A barber pole hangs on an upright stainless channel, 34 mm wide and 13 mm deep in 1.2 mm sheet, whose open side faces the wall; this part ties the channel's two legs together near each end, because a sideways push on the pole twists the channel with 7.8 N·m there. The legs are 31.6 mm apart inside, their edges touch the wall, and the free length runs from 140 to 187 mm from the channel's middle, with a 3.5 mm cable clipped inside the channel's face, its axis 2.9 mm from it. It may get damp, and 20,000 a year are needed.

An open channel is weak in twist, and joining its leg edges turns it into a box. A flat plate does that with the least material. It is 31.6 mm wide, to fit between the legs and lie flush with their edges, so nothing lifts the channel off the wall.

The box encloses about 32.8 × 11.4 mm, so the shear along each seam is 7,800 / (2 × 374) = 10 N/mm. That is only 5 MPa in a 2 mm plate. A length of 40 mm leaves 5 mm free towards the channel's middle and 2 mm at the other end. The 5 mm corner radii leave 30 mm of straight edge to weld on each side.

It is 304 stainless like the channel, so the weld doesn't rust, blanked from strip and laser welded in. At 2 mm thick it stays about 5 mm clear of the cable.

The model, in OpenSCAD:

```openscad
// Rail back: X runs across the channel, Y along it and Z away from the wall.
//
// The origin is the centre of the wall side, 165 mm from the channel's middle.

$fn = 96;

// sheet of the channel, and of this plate
SHEET = 1.2;
PLATE_T = 2;
RAIL_W = 34;
RAIL_BORE = RAIL_W - 2 * SHEET;
BACK_L = 40;
PLATE_CORNER = 5;
length = RAIL_BORE;
width = BACK_L;

linear_extrude(height = PLATE_T)
    offset(r = PLATE_CORNER)
        square([length - 2 * PLATE_CORNER, width - 2 * PLATE_CORNER], center = true);
```
